- Fixed foot of a six-axis arm. Datum: turning axis, z = 0 on the pedestal, x forward.
- Pedestal: M24 threads at (275, ±270) and (−255, ±270); locating sleeves Ø35, 12 high, at (275, 270) and (−255, −270).
- Reducer on top at z = 230: spigot Ø200, 6 deep, twelve M16 on Ø250.
- Connector plate 500 × 156, centred at (−604, 0, 119), facing rearward and 20° down; six M6.
- Stop plate 20 thick at y 292 to 312, on a Ø16 shoulder screw at x 65, z 75; it tips 9° and takes 26 kN at z 345.
- Zero pointer: M12 at (−198, 222), z = 190.
- Earth: two M8 screws in the side at y = −340, at x −480 and −330, z 70, for the earth lead and a strap to the pedestal.
- Cables run from the connectors up through the reducer's centre.
- Tilting moment 28 kNm, torque 7.75 kNm.
- Wet, with slurry; 30 yearly.

A hollow foot with a slanted socket wall, a round neck and a stop pocket would be many welded pieces. At 30 a year one sand casting in ductile iron is simpler, with 3 mm of stock on the seats only.

The box has 18 mm walls and is open underneath, so cables can be laid from below. It narrows into a neck under the reducer, whose flange is 35 mm thick where the M16 heads bear. Tilted across a diagonal of 757 mm, one corner bolt takes 28/0.757 = 37 kN before weight is counted. Each bolt therefore stands on an iron column with a machined foot of 128 × 120 mm and a head seat 46 mm up. That seat is the floor of a well 74 mm deep, which would hold slurry round the bolt head if it were closed. An 8 mm hole therefore drains each well, drilled level from the side of the box at z = 49, in line with the bolt, and in to y = ±300. It runs 1 mm below the seat, so the well empties, and it stops short of the bolt's washer.

A hood at the rear carries the tilted connector face. The stop plate's pocket is cast into a thickened side wall that holds the shoulder screw on both sides of the plate. An 8 mm hole drains it.

The model, in CadQuery:

```python
"""Base."""

import math
import cadquery as cq


def polar(r, angle, centre=(0, 0)):
    return centre[0] + r * math.cos(math.radians(angle)), centre[1] + r * math.sin(math.radians(angle))


def circle_of(count, pcd, centre=(0, 0), first=0):
    return [polar(pcd / 2, first + 360 * k / count, centre) for k in range(count)]


def box(u0, u1, v0, v1, radius=0):
    return [(u0, v0, radius), (u1, v0, radius), (u1, v1, radius), (u0, v1, radius)]


def heading(a, b):
    return math.degrees(math.atan2(b[1] - a[1], b[0] - a[0]))


STOCK = 3  # on cast faces that are machined
LEAD = 0.8  # lead-in chamfers
PITCH = {3: 0.5, 4: 0.7, 5: 0.8, 6: 1, 8: 1.25, 10: 1.5, 12: 1.75, 16: 2, 20: 2.5, 24: 3}
CLEAR = {3: 3.4, 4: 4.5, 5: 5.5, 6: 6.6, 8: 9, 10: 11, 12: 13, 16: 17, 20: 22, 24: 26}
FOOT_SEAT_D = 180
BASE_HALF, BASE_WALL, BASE_FOOT, BASE_TOP = 340, 18, 12, 230
BASE_BOLTS = [(275, 270), (-255, -270), (275, -270), (-255, 270)]  # M24; the first two have locating sleeves
BOLT_SEAT = 46
SLEEVE_D, SLEEVE_L = 35, 18
BASE_HOOD = [(-262, BASE_FOOT), (-262, 100), (-352, 228, 50), (-642, 228, 22), (-563.4, BASE_FOOT)]
PANEL_TILT = -20
PANEL_FACE = -527
PANEL_MID = 318
PANEL_SCREWS = [(y, PANEL_MID + z) for y in (-235, 0, 235) for z in (-66, 66)]
BASE_EARTHS = [(-480, 70), (-330, 70)]
CARRIER_1_SCREWS = circle_of(12, 250, first=15)
CARRIER_1_SEAT = 195
POINTER_AT, POINTER_SEAT = (-198, 222), 190
STOP_PIVOT, STOP_Y, STOP_T = (65, 75), 292, 20
STOP_PIN = [(30, 48, 12), (112, 48, 12), (20, 300, 40), (23, 358, 10), (-65, 332, 10), (-58, 312, 10), (-30, 287, 30), (-8, 150, 60)]
STOP_SWING, STOP_PLAY = 9, 1  # a lug on the turning arm tips the stop plate (STOP_PIN) from one wall of its pocket to the other; its side play
STOP_SCREW, STOP_SCREW_SEAT = (16, 50, 12, 18), 328  # ISO 7379: shoulder and its length, thread and its length
STOP_DRAIN = (68, 42)
UNIT = {"X": cq.Vector(1, 0, 0), "Y": cq.Vector(0, 1, 0), "Z": cq.Vector(0, 0, 1)}
PLANES = {"X": "YZ", "Y": "XZ", "Z": "XY"}
MIDDLE = ((0, 0),)


def point(axis, level, spot=(0, 0)):
    u, v = spot[:2]
    return {"X": (level, u, v), "Y": (u, level, v), "Z": (u, v, level)}[axis]


def sketch(plane, corners):
    """Draws a closed outline of corners (u, v) or (u, v, radius)."""
    turns = []
    for before, corner, after in zip(corners[-1:] + corners[:-1], corners, corners[1:] + corners[:1]):
        here, size = cq.Vector(*corner[:2]), corner[2] if len(corner) > 2 else 0
        if not size:
            turns.append([(here.x, here.y)])
            continue
        back = (cq.Vector(*before[:2]) - here).normalized()
        on = (cq.Vector(*after[:2]) - here).normalized()
        half = back.getAngle(on) / 2
        reach = size / math.tan(half)
        crown = here + (back + on).normalized() * (size / math.sin(half) - size)
        turns.append([(p.x, p.y) for p in (here + back * reach, crown, here + on * reach)])
    outline = plane.moveTo(*turns[0][0])
    for k, corner in enumerate(turns):
        if k:
            outline = outline.lineTo(*corner[0])
        if len(corner) > 1:
            outline = outline.threePointArc(corner[1], corner[2])
    return outline.close()


def pad(axis, start, end, corners, edge=0, first_edge=0):
    """Extrudes an outline from start to end, and rounds its rim at the end (edge) and at the start (first_edge)."""
    plane = cq.Workplane(PLANES[axis], origin=point(axis, start))
    block = sketch(plane, corners).extrude(start - end if axis == "Y" else end - start)
    last, first = (">", "<") if end > start else ("<", ">")
    if edge:
        block = block.faces(last + axis).edges().fillet(edge)
    if first_edge:
        block = block.faces(first + axis).edges().fillet(first_edge)
    return block


def turn(axis, profile, spot=(0, 0)):
    """Revolves a profile of (radius, level) about the axis through the spot."""
    outward = cq.Vector(*point(axis, 0, polar(1, 263)))
    plane = cq.Plane(origin=point(axis, 0, spot), xDir=outward, normal=outward.cross(UNIT[axis]))
    return sketch(cq.Workplane(plane), profile).revolve(360, (0, 0, 0), (0, 1, 0))


def blend(body, feature, radius):
    """Joins a feature to the body and fillets the edges where they meet."""
    joined = body.union(feature)
    drawn = cq.Compound.makeCompound(body.edges().vals() + feature.edges().vals())
    seam = joined.edges().filter(lambda e: drawn.distance(cq.Vertex.makeVertex(*e.positionAt(0.5).toTuple())) > 0.01)
    return seam.fillet(radius).clean()


def holes(axis, profile, spots):
    return cq.Compound.makeCompound([turn(axis, profile, spot).val() for spot in spots])


def bore(axis, start, end, d, spots=MIDDLE, lead=0):
    r = d / 2
    mouth = [(r + lead, start), (r, start + math.copysign(lead, end - start))] if lead else [(r, start)]
    return holes(axis, [(0, start), *mouth, (r, end), (0, end)], spots)


def tapped(axis, start, end, d, spots=MIDDLE):
    """A blind thread, with its tap drill running on past the end."""
    r, tap_drill = d / 2, round(d - PITCH[d] + 0.001, 1)
    drilled_end = end + math.copysign(2.5 * PITCH[d], end - start)
    profile = [(0, start), (r, start), (r, end), (tap_drill / 2, end), (tap_drill / 2, drilled_end), (0, drilled_end)]
    return holes(axis, profile, spots)


def panel_block(start, end, half_w, half_h):
    block = pad("X", start, end, box(-half_w, half_w, PANEL_MID - half_h, PANEL_MID + half_h, 14))
    return block.rotate((0, 0, 0), (0, 1, 0), PANEL_TILT)


def base_skin():
    skin = (
        pad("Z", BASE_FOOT, 120, [(-400, 2 - BASE_HALF), (350, 2 - BASE_HALF, 30), (350, BASE_HALF - 2, 30), (-400, BASE_HALF - 2)], edge=16)
        .union(pad("Z", BASE_FOOT, 166, [(-400, -232), (402, -232, 190), (402, 232, 190), (-400, 232)], edge=38))
        .union(turn("Z", [(0, 110), (282, 110), (222, 160, 60), (188, 205, 40), (188, BASE_TOP + STOCK), (0, BASE_TOP + STOCK)]))
    )
    housing = pad("Y", 255, BASE_HALF, [(-110, 30), (190, 30), (190, 112), (148, 153, 20), (-50, 153, 20), (-110, 108)], edge=1.5, first_edge=8)  # housing of the stop pin
    skin = blend(skin, housing, 12)
    skin = skin.union(pad("Y", -BASE_HALF, BASE_HALF, BASE_HOOD, edge=10, first_edge=10))
    for x, y in BASE_BOLTS:
        skin = skin.union(pad("Z", -STOCK, 30, box(x - 64, x + 64, y - 60, y + 60, 20)))
    return (
        skin.union(panel_block(PANEL_FACE + 10, PANEL_FACE - STOCK, 252, 80))
        .union(turn("Z", [(0, 110), (38, 110), (32, POINTER_SEAT + STOCK), (0, POINTER_SEAT + STOCK)], POINTER_AT))
    )


def stop_pocket():
    """Its upper walls lie along the pin's edges at the two ends of the swing."""
    def wall(a, b, swing, room, levels):
        (x0, z0), (x1, z1) = (polar(math.dist(STOP_PIVOT, c[:2]), heading(STOP_PIVOT, c) - swing, STOP_PIVOT) for c in (a, b))
        return [(x0 + room + (x1 - x0) * (z - z0) / (z1 - z0), z) for z in levels]

    return [*wall(STOP_PIN[0], STOP_PIN[-1], 0, -0.1, (190, 110)), (20, 38, 4), (126, 38, 4), *wall(STOP_PIN[1], STOP_PIN[2], STOP_SWING, 0.1, (125, 190))]


def base_room():
    inner = BASE_HALF - BASE_WALL - 2
    room = (
        pad("Z", -40, 120 - BASE_WALL, box(-535, 350 - BASE_WALL, -inner, inner, 20), edge=8)
        .union(pad("Z", -40, 166 - BASE_WALL, [(-420, -214), (384, -214, 172), (384, 214, 172), (-420, 214)], edge=22))
        .union(pad("Y", 1 - inner, inner - 1, [(-284, 40), (-284, 98), (-362, 210, 34), (-616, 210, 10), (-554, 40)], edge=6, first_edge=6))
        .union(turn("Z", [(0, 90), (262, 90), (204, 150, 40), (172, CARRIER_1_SEAT - STOCK, 12), (100 - STOCK, CARRIER_1_SEAT - STOCK), (100 - STOCK, 270), (0, 270)]))
    )
    for x, y in BASE_BOLTS:
        room = room.cut(pad("Z", -41, 190, box(x - 66, x + 66 + 30 * (x > 0), y - 62 - 30 * (y < 0), y + 62 + 30 * (y > 0), 22)))
    room = room.cut(pad("Z", 28, 160, box(-36, 140, 260, BASE_HALF, 16)))
    wells = holes("Z", [(0, 260), (44, 260), (44, BOLT_SEAT + STOCK, 8), (0, BOLT_SEAT + STOCK)], BASE_BOLTS)
    room = (
        room.union(panel_block(PANEL_FACE + 40, PANEL_FACE - 40, 215, 50))
        .union(cq.Workplane(obj=wells))
        .union(pad("Y", STOP_Y - STOP_PLAY, STOP_Y + STOP_T + STOP_PLAY, stop_pocket()))
    )
    for side in (1, -1):
        room = room.union(pad("Z", 240, 222, box(-585, -535, *sorted((side * 150, side * 360)), 12)))  # recesses in the hood
    return room


BASE_CUTS = [
    bore("Z", -STOCK, 0, FOOT_SEAT_D, BASE_BOLTS),
    bore("Z", 0, SLEEVE_L - 5, SLEEVE_D, BASE_BOLTS[:2], lead=LEAD),
    bore("Z", 0, BOLT_SEAT + STOCK + 1, CLEAR[24], BASE_BOLTS),
    bore("Z", CARRIER_1_SEAT - STOCK, CARRIER_1_SEAT, 290),
    bore("Z", BASE_TOP + STOCK, BASE_TOP, 384),
    bore("Z", BASE_TOP, CARRIER_1_SEAT - 1, 200, lead=LEAD),
    bore("Z", BASE_TOP, CARRIER_1_SEAT, CLEAR[16], CARRIER_1_SCREWS),
    bore("Z", BOLT_SEAT + STOCK, BOLT_SEAT, 66, BASE_BOLTS),
    bore("Z", POINTER_SEAT + STOCK, POINTER_SEAT, 68, [POINTER_AT]),
    tapped("Z", POINTER_SEAT, POINTER_SEAT - 22, 12, [POINTER_AT]),
    pad("X", PANEL_FACE - STOCK, PANEL_FACE, box(-275, 275, PANEL_MID - 100, PANEL_MID + 100, 42)).rotate((0, 0, 0), (0, 1, 0), PANEL_TILT).val(),
    tapped("X", PANEL_FACE, PANEL_FACE + 12, 6, PANEL_SCREWS).rotate(cq.Vector(0, 0, 0), cq.Vector(0, 1, 0), PANEL_TILT),
    bore("Y", BASE_HALF, STOP_SCREW_SEAT, 26, [STOP_PIVOT]),
    bore("Y", STOP_SCREW_SEAT, STOP_SCREW_SEAT - STOP_SCREW[1], STOP_SCREW[0], [STOP_PIVOT], lead=LEAD),
    bore("Y", STOP_SCREW_SEAT - STOP_SCREW[1], 259, STOP_SCREW[2], [STOP_PIVOT]),
    bore("Y", BASE_HALF, STOP_Y + STOP_T, 8, [STOP_DRAIN]),
    *[bore("Y", math.copysign(BASE_HALF, y), math.copysign(300, y), 8, [(x, BOLT_SEAT + 3)]) for x, y in BASE_BOLTS],  # drain the bolts' wells, from 1 below their seats
    tapped("Z", 120, 110, 10, [(-154, 290)]),
    bore("Y", -BASE_HALF, 22 - BASE_HALF, 8, BASE_EARTHS),
    tapped("Y", BASE_HALF, BASE_HALF - 12, 10, [(-515, 80), (45, 104)]),
]

casting = base_skin().cut(base_room().solids())
chips = [chip for cut in BASE_CUTS for chip in cut.Solids()]

result = cq.Workplane(obj=casting.val().cut(*chips).clean())
```
